Needed: the wheel of a servo's third gear stage, which takes torque from a small pinion and passes it to a larger one on its own axis.

- Driving pinion: 9 teeth, module 0.3, 20 degrees, shift +0.5, at 7.35 mm centres. The ratio is 40:9.
- Carried pinion: 11 teeth, module 0.4, shift +0.45. At one end its teeth are turned down to 4.9 mm across, to enter this wheel. It comes in from below and runs on the axis pin.
- Room: 2.2 mm high, between a gear below and the roof above. A shaft 5.6 mm across stands 9.1 mm away.
- Stalled torque: 0.26 N m, for moments; a third of that in work.
- Speed: 260 rpm, in grease.
- Quantity: 50,000 a year.

The load settles the material. At stall the teeth take 0.26 / 0.006 = 43 N. On a 1.8 mm face I estimate 370 MPa at the roots, still to be tested, which is more than free-cutting brass stands. Tempered 42CrMo4 bar takes it and needs no hardening after hobbing.

The 1.8 mm face uses most of the 2.2 mm room and leaves running gaps. Forty teeth with a shift of -0.5 measure 12.3 mm over the tips and pass the neighbouring shaft by 0.15 mm.

The hole is drilled 4.2 mm and broached to the shape of the pinion's turned-down teeth. Eleven teeth then carry the torque, and a press of 0.01 mm is enough to keep the parts together. The lower mouth is countersunk to centre the pinion as it enters.

The model, in CadQuery:

```python
"""Wheel 3, drawn upside down: the countersunk mouth, at the top here, faces down in the servo."""

import math
import cadquery as cq

FIT = 0.05  # the countersink's cone runs so far past the hole's teeth, inside and outside


class Gear:
    def __init__(self, module, teeth, shift, topped, thinned):
        self.module = module
        self.teeth = teeth
        self.shift = shift
        self.topped = topped
        self.thinned = thinned


PRESSURE_ANGLE = 20
WHEEL_3 = Gear(0.3, 40, -0.5, 0, 0.04)
PINION_3 = Gear(0.4, 11, 0.45, 0.03, 0.03)
ROOT_FILLET = 0.35  # modules
FACE_3 = 1.8
STUB_3_D = 4.9
PILOT_3_D = 4.2
STUB_PRESS = 0.01  # light, since the teeth carry the torque: it closes a pinion's bore by 0.004 at most


def pitch_d(gear):
    return gear.module * gear.teeth


def tip_d(gear):
    return gear.module * (gear.teeth + 2 + 2 * gear.shift - 2 * gear.topped)


def root_d(gear):
    return gear.module * (gear.teeth - 2.5 + 2 * gear.shift)


def flank(gear, thinning):
    """One flank as radii and half angles, from the root fillet to the tip."""
    pressure = math.radians(PRESSURE_ANGLE)
    base, root, tip = pitch_d(gear) / 2 * math.cos(pressure), root_d(gear) / 2, tip_d(gear) / 2
    half = (math.pi / 2 + 2 * gear.shift * math.tan(pressure) - thinning / gear.module) / gear.teeth + math.tan(pressure) - pressure
    first, last = (math.sqrt(max((r / base) ** 2 - 1, 0)) for r in (root + ROOT_FILLET * gear.module, tip))
    rolls = [first + (last - first) * k / 4 for k in range(5)]
    return [(base * math.hypot(1, roll), half - roll + math.atan(roll)) for roll in rolls]


def gear_outline(gear, thinner=0):
    """Involute teeth, the first on +x."""
    points = flank(gear, gear.thinned * gear.module + thinner)
    root, pitch = root_d(gear) / 2, 2 * math.pi / gear.teeth
    polar = lambda r, angle: (r * math.cos(angle), r * math.sin(angle))
    (start, foot), (tip, land) = points[0], points[-1]
    toe = foot + (pitch / 2 - foot) * 2 / 3
    outline = cq.Workplane("XY").moveTo(*polar(root, -toe))
    for middle in (k * pitch for k in range(gear.teeth)):
        outline = (
            outline
            .bezier([polar(root, middle - foot), polar(start, middle - foot)], includeCurrent=True)
            .spline([polar(r, middle - angle) for r, angle in points[1:]], includeCurrent=True)
            .threePointArc(polar(tip, middle), polar(tip, middle + land))
            .spline([polar(r, middle + angle) for r, angle in points[-2::-1]], includeCurrent=True)
            .bezier([polar(root, middle + foot), polar(root, middle + toe)], includeCurrent=True)
            .threePointArc(polar(root, middle + pitch / 2), polar(root, middle + pitch - toe))
        )
    return outline.close()


def socket(pinion, stub_d, pilot_d, depth):
    """The broached hole of a wheel: the stub teeth of its pinion, a little tighter."""
    return (
        gear_outline(pinion, STUB_PRESS / 2)
        .extrude(depth)
        .intersect(cq.Workplane("XY").circle((stub_d - STUB_PRESS) / 2).extrude(depth))
        .union(cq.Workplane("XY").circle(pilot_d / 2).extrude(depth))
    )


def socket_mouth(stub_d, pilot_d):
    """A countersink that centres the stub while its teeth find their places."""
    depth = (stub_d - pilot_d) / 2 + 2 * FIT
    cone = cq.Solid.makeCone(pilot_d / 2 - FIT, stub_d / 2 + FIT, depth)
    return cq.Workplane(obj=cone).translate((0, 0, -depth))


gear = WHEEL_3
face = FACE_3
pinion = PINION_3
stub_d = STUB_3_D
pilot_d = PILOT_3_D

result = (
    gear_outline(gear)
    .extrude(face)
    .cut(socket(pinion, stub_d, pilot_d, face))
    .cut(socket_mouth(stub_d, pilot_d).translate((0, 0, face)))
)
```
